Design the head of an air-released rod clamp: it is the cylinder for the release piston and takes the air connection. Measure from the face that seats on the tube below.
- Tube: 65 mm outside, M62 × 1.5 internal thread 24 mm deep, then 60.4 mm bore. A ring inside it stands 28 mm below datum.
- Piston: acetal, 54.5 mm across, 43 mm tall, with an O-ring made for a 55 mm bore, 56 mm across when free. Its crown rests at 45 mm and travels 30 mm down. A spring holds it up with 120 N.
- Fitting: G1/8, 6 mm of thread, sealing on a flat face 13.2 mm across. A hand-release screw can take its place and push with 630 N.
- Air: 3 to 10 bar, at -10 to 80 °C.
- Height above datum: 80 mm at most.

Yearly need: 500.

The piston has no bearing of its own, so bore, thread and seating shoulder must share one axis. All three are turned in one chucking from aluminium 6061-T6 bar. A second chucking faces the top and taps the port, and the part is anodised.

The 55 mm bore runs from the skirt's end, 21 mm below the shoulder, up to the roof at 45 mm. A lead-in of 18° over 3 mm opens it to about 57 mm, so the free O-ring enters without being cut.

The roof is 13 mm thick, which gives the release screw about 12 mm of thread. A recess in it, 40 mm across and 1 mm deep, spreads the air over the resting crown. At 3 bar that area starts the piston with 377 N against the spring's 120 N.

The skirt's thread is relieved for 3 mm under the shoulder, so the cap seats fully. A shallow band, 16 mm wide, runs round the outside.

The model, in build123d:

```python
"""Cap. Origin: the middle of the shoulder that meets the sleeve."""

from math import radians, tan
from build123d import *

LEAD_IN = 1
CARTRIDGE_D = 65
SHELL_THREAD_D = 62
SHELL_RELIEF_D = 59.8
SHELL_RELIEF_L = 3
JOINT_Z = 139  # seam between sleeve and cap
SEAM = 0.3
TOP_Z = 197
CAP_H = TOP_Z - JOINT_Z
CAP_ROUND = 1.5
BAND_DOWN = 12  # the shallow band round the cap, with a fine score along each edge
BAND_W = 16
BAND_DEPTH, BAND_SCORE = 0.2, 0.5
SKIRT_L = 21
BORE_D = 55
BORE_LEAD_L, BORE_LEAD_ANGLE = 3, 18  # lead-in for the seal
ROOF = 13
AIR_ROOM_D, AIR_ROOM_H = 40, 1  # spreads the air over the crown
PORT_D = 9.728
PORT_SINK_D = 10
UP = (Align.CENTER, Align.CENTER, Align.MIN)
DOWN = (Align.CENTER, Align.CENTER, Align.MAX)


def rims(part, z, d):
    """The circular edges of diameter d at height z."""
    return [e for e in part.edges().filter_by(GeomType.CIRCLE) if abs(e.arc_center.Z - z) < 1e-4 and abs(2 * e.radius - d) < 1e-4]


def band_outline():
    """The band's section as (radius, height), from its lower edge up."""
    r, high, low, rise = CARTRIDGE_D / 2, CAP_H - BAND_DOWN, CAP_H - BAND_DOWN - BAND_W, BAND_SCORE - BAND_DEPTH
    return [(r, low - BAND_SCORE), (r - BAND_SCORE, low), (r - BAND_DEPTH, low + rise),
            (r - BAND_DEPTH, high - rise), (r - BAND_SCORE, high), (r, high + BAND_SCORE)]


lead = BORE_LEAD_L * tan(radians(BORE_LEAD_ANGLE))
with BuildPart() as cap:
    Cylinder(CARTRIDGE_D / 2, CAP_H, align=UP)
    fillet(rims(cap, CAP_H, CARTRIDGE_D), CAP_ROUND)
    chamfer(rims(cap, 0, CARTRIDGE_D), SEAM)
    # Threaded skirt with its relief
    Cylinder(SHELL_RELIEF_D / 2, SHELL_RELIEF_L, align=DOWN)
    with Locations((0, 0, -SHELL_RELIEF_L)):
        Cylinder(SHELL_THREAD_D / 2, SKIRT_L - SHELL_RELIEF_L, align=DOWN)
    chamfer(rims(cap, -SKIRT_L, SHELL_THREAD_D), LEAD_IN)
    # Band
    with BuildSketch(Plane.XZ):
        Polygon(*band_outline(), align=None)
    revolve(axis=Axis.Z, mode=Mode.SUBTRACT)
    # Cylinder bore
    with BuildSketch(Plane.XZ):
        r, z = BORE_D / 2, CAP_H - ROOF
        Polygon((0, -SKIRT_L), (r + lead, -SKIRT_L), (r, BORE_LEAD_L - SKIRT_L), (r, z),
                (AIR_ROOM_D / 2, z), (AIR_ROOM_D / 2, z + AIR_ROOM_H), (0, z + AIR_ROOM_H), align=None)
    revolve(axis=Axis.Z, mode=Mode.SUBTRACT)
    with Locations((0, 0, CAP_H)):
        CounterSinkHole(PORT_D / 2, PORT_SINK_D / 2, ROOF, 90)

result = cap.part
```
